- Holds a track's idler axle and slides level to tension the belt: 20 mm of travel, then locked.
- Datum: axle line, z = 0 on the channel's floor, z outward, x forward.
- Channel: 56.1 wide, 4 deep. Above it the room is free to y = ±36, 38 aft and 24 forward of the axle at the ends of travel; its front corners are rounded off, which leaves y = ±31 at 20 forward.
- From z = 29 to 39 it passes a slot 39 wide.
- Bearings 32 x 9 at z 6.5 and 25.5; end cap 32 x 5 at z 0.5; lip seal 30 x 4 at z 37.
- A shutter plate, bore 33.4, lies at z 39.5 to 41, on a 3 mm foam ring round the same bore. The wheel hub starts at z = 42.
- M4 draw screws, 40 long, come from the front at y = ±23, z = 21. M5 lock screws come through the floor at x = ±15, y = ±14.
- Load: 390 N at z = 53, including 300 N of belt pull aft.
- 100 a year; damp, dusty.

The load acts 53 mm above the floor, which makes about 21 N m of tilt. So the base is broad, 40 x 56 mm and 16 mm thick, with 0.1 mm of play in the channel. Four M5 threads in its underside hold it down; the worst screw sees under 500 N.

I mill it from 6061-T6 and anodise it. One 32 mm bore from the back takes both bearings and the end cap, so the bearings line up by themselves. A shoulder and a circlip groove fix the outer one.

Above the base the wall shrinks to radius 19.5. The draw screws then pass beside it with 1.5 mm to spare, and their threads sit in a lug 12 mm thick at the front. The nose, 38 mm across, clears its slot by 0.5 mm a side. It steps down to a 33 mm spigot that guides the shutter, and the step seats the foam ring.

The model, in CadQuery:

```python
"""Idler carrier. Here z = 0 lies 4 mm below the channel's floor, so the underside is at z = 4."""

import math
import cadquery as cq

LEAD_IN = 0.5                   # chamfer on bore, spigot and underside
MOUTH = 0.3                     # chamfer on the nose's rim
PITCH = {3: 0.5, 4: 0.7, 5: 0.8, 6: 1.0, 8: 1.0, 12: 1.0}  # M8 and M12 are fine threads
DRILL_POINT = 140
HOUSING_T = 43
HOUSING_FLOOR = 4
ROOM_CORNER = 6.5
BEARING_D = 32
BEARING_B = 9
OUTER_BEARING_W = 29.5
COLLAR_W = OUTER_BEARING_W + BEARING_B
SEAL_D = 30
BORE_CLIP_D = 33.7
BORE_CLIP_T = 1.2
CLIP_PLAY = 0.2
BORE_GROOVE_W = OUTER_BEARING_W - BORE_CLIP_T - CLIP_PLAY
CARRIER_HALF_L, CARRIER_HALF_H, CARRIER_CORNER, CARRIER_BASE_W = 20, 28, 2, 20
CARRIER_R = 19.5
NOSE_R = 19
DRAW_Y = 23
DRAW_W = 25
DRAW_LUG_T, DRAW_LUG_W = 12, 31
LOCK_X, LOCK_Y, LOCK_THREAD = 15, 14, 11.5  # four M5 screws lock it, through two slots
LOCK_SCREWS = [(j * LOCK_X, k * LOCK_Y) for j in (-1, 1) for k in (-1, 1)]
SHUTTER_T = 1.5
SHUTTER_GAP = 0.5
SPIGOT_D = 33
SHUTTER_W = HOUSING_T + SHUTTER_GAP
SPIGOT_END_W = SHUTTER_W + SHUTTER_T
WIPER_T = 3
NOSE_END_W = SHUTTER_W - 0.7 * WIPER_T


def point_length(diameter):
    return diameter / 2 / math.tan(math.radians(DRILL_POINT / 2))


def turned(outline):
    """A half section (radius, z), revolved about Z."""
    return cq.Workplane("XZ").polyline(outline).close().revolve(360, (0, 0, 0), (0, 1, 0))


def tapped_hole(size, depth):
    """A tapped hole, upwards from z = 0: full size to its depth, then the pilot drill and its point."""
    drill = size - PITCH[size]
    bottom = depth + 3 * PITCH[size]
    return turned([
        (0, 0), (size / 2, 0), (size / 2, depth), (drill / 2, depth),
        (drill / 2, bottom), (0, bottom + point_length(drill))])


def axle_bore(start, end):
    """The bore for both bearings and the end cap, with circlip groove and seal seat."""
    r = BEARING_D / 2
    return turned([
        (0, start), (r + LEAD_IN, start), (r, start + LEAD_IN), (r, BORE_GROOVE_W),
        (BORE_CLIP_D / 2, BORE_GROOVE_W), (BORE_CLIP_D / 2, OUTER_BEARING_W), (r, OUTER_BEARING_W),
        (r, COLLAR_W), (SEAL_D / 2, COLLAR_W), (SEAL_D / 2, end - LEAD_IN),
        (SEAL_D / 2 + LEAD_IN, end), (0, end)])


def carrier_base():
    return (
        cq.Workplane("XY", origin=(0, 0, HOUSING_FLOOR))
        .rect(2 * CARRIER_HALF_L, 2 * CARRIER_HALF_H)
        .extrude(CARRIER_BASE_W - HOUSING_FLOOR)
        .edges("|Z").fillet(CARRIER_CORNER)
        .faces("<Z").edges().chamfer(LEAD_IN)
    )


def carrier_waist():
    """The wall round the bore, and the lugs of the draw screws, which pass beside it."""
    front, rear = CARRIER_HALF_L, CARRIER_HALF_L - DRAW_LUG_T
    h, c = CARRIER_HALF_H, CARRIER_CORNER
    # centre of the fillet between wall and lug, and where it meets the wall
    fx = rear - ROOM_CORNER
    fy = math.sqrt((CARRIER_R + ROOM_CORNER) ** 2 - fx ** 2)
    share = CARRIER_R / (CARRIER_R + ROOM_CORNER)
    tx, ty = fx * share, fy * share
    return (
        cq.Workplane("XY", origin=(0, 0, CARRIER_BASE_W))
        .moveTo(tx, ty)
        .threePointArc((-CARRIER_R, 0), (tx, -ty))
        .tangentArcPoint((rear, -fy), relative=False)
        .lineTo(rear, -h + c)
        .tangentArcPoint((rear + c, -h), relative=False)
        .lineTo(front - c, -h)
        .tangentArcPoint((front, -h + c), relative=False)
        .lineTo(front, h - c)
        .tangentArcPoint((front - c, h), relative=False)
        .lineTo(rear + c, h)
        .tangentArcPoint((rear, h - c), relative=False)
        .lineTo(rear, fy)
        .tangentArcPoint((tx, ty), relative=False)
        .close()
        .extrude(DRAW_LUG_W - CARRIER_BASE_W)
    )


def round_end(radius, end, rim):
    """A round boss on the waist, chamfered at its end."""
    return (
        cq.Workplane("XY", origin=(0, 0, DRAW_LUG_W))
        .circle(radius)
        .extrude(end - DRAW_LUG_W)
        .faces(">Z").edges().chamfer(rim)
    )


lock_hole = tapped_hole(5, LOCK_THREAD).val()
lock_holes = (
    cq.Workplane("XY", origin=(0, 0, HOUSING_FLOOR))
    .pushPoints(LOCK_SCREWS)
    .eachpoint(lambda loc: lock_hole.moved(loc), True)
)

carrier = (
    carrier_base()
    .union(carrier_waist())
    .union(round_end(NOSE_R, NOSE_END_W, MOUTH))
    .union(round_end(SPIGOT_D / 2, SPIGOT_END_W, LEAD_IN))
    .cut(axle_bore(HOUSING_FLOOR, SPIGOT_END_W))
    .cut(lock_holes)
    .copyWorkplane(cq.Workplane("YZ", origin=(CARRIER_HALF_L, 0, 0)))
    .pushPoints([(-DRAW_Y, DRAW_W), (DRAW_Y, DRAW_W)])
    .hole(4)
)

result = carrier
```
